On the starboard hull of a small boat, a linear actuator on deck has to move a tie rod behind the stern 7.8 mm each way, using nearly all of its 20 mm stroke; 5 sets a year, splashed with fresh water. The part between them turns on a 5 mm sleeve, 16 mm long, that stands from z 87.5 (z up from the keels). The actuator's eye, 4 mm thick with a 3 mm hole, lies at z 98 about 37 mm ahead of this pivot and pushes with 20 N, or 30 N when a rudder jams, while the tie rod offers a slot for a 3 mm pin about 32 mm behind the pivot, open downward at z 104.2; the deck ahead lies at z 89.5, and wires cross it up to z 91.8, between 15 and 20 mm ahead of the pivot.

The travel fixes the arms. With 32 mm aft, 7.8 mm of tie rod mean 14° of swing; 38.5 mm forward then use 18.7 mm of stroke and leave 0.6 mm at each end.

The forward end is a fork, 4.4 mm open, so the actuator is held from both sides and its eye isn't bent. The fork's pin is tight in a 2.98 mm hole, and the deck below keeps it from dropping. The aft pin, 16 mm long, has only water below it, so it is glued into its 3.03 mm hole, flush with the arm's underside; its top then stands 4.8 mm deep in the slot. The arms are 9 mm wide and lie between z 93 and 103, above the wires and under the tie rod. Only the fork reaches lower, to z 90; its slope ends 30 mm ahead of the pivot, so it swings clear in front of the wires. A jam gives 30 N x 31 mm / 135 mm³ = 7 MPa in the forward arm.

The hub reaches down to z 87.7. That makes 15.3 mm of bearing on the sleeve, reamed to 5.03 mm, which keeps the lever from tipping.

PLA, printed on its side so that the layers run along both arms. All three holes are reamed in one jig.

The model, in CadQuery:

```python
"""Steering lever. Its origin lies on its pivot. The starboard motor's wires pass under its forward arm, and the deck keeps the fork's pin from dropping."""

import cadquery as cq

PIVOT_BORE = 3.03
DOWEL_TIGHT = 2.98
PUSH_FIT = 0.2
HULL_TOP = 87
DECK_T = 2.5
DECK_TOP = HULL_TOP + DECK_T
LEVER_IN = 38.5
LEVER_OUT = 32
LEVER_W, LEVER_Z, LEVER_TOP, LEVER_FOOT = 9, 93, 103, 87.7
HUB_BORE = 5.03
ACT_Z = 98
ACT_EYE_T = 4
FORK_GAP, FORK_END, FORK_DEEP = ACT_EYE_T + 2 * PUSH_FIT, 4.5, 5.5

front, throat, aft, hub, chin = -LEVER_IN - FORK_END, FORK_DEEP - LEVER_IN, LEVER_OUT + 3.5, LEVER_W / 2, DECK_TOP + 0.5

fork_gap = cq.Workplane("XY").box(2 * LEVER_W, throat - front, FORK_GAP).translate((0, (front + throat) / 2, ACT_Z))

lever = (
    cq.Workplane("YZ")
    .polyline([(front, chin), (throat, chin), (throat + 3, LEVER_Z), (-hub - 3, LEVER_Z), (-hub, LEVER_FOOT), (hub, LEVER_FOOT), (hub + 3, LEVER_Z),
               (aft, LEVER_Z), (aft, LEVER_TOP), (front, LEVER_TOP)])
    .close()
    .extrude(LEVER_W / 2, both=True)
    .edges("|Z")
    .chamfer(2)
    .cut(fork_gap)
    .faces(">Z")
    .workplane(origin=(0, 0, LEVER_TOP))
    .pushPoints([(0, -LEVER_IN)])
    .hole(DOWEL_TIGHT)
    .pushPoints([(0, 0)])
    .hole(HUB_BORE)
    .pushPoints([(0, LEVER_OUT)])
    .hole(PIVOT_BORE)
)

result = lever
```
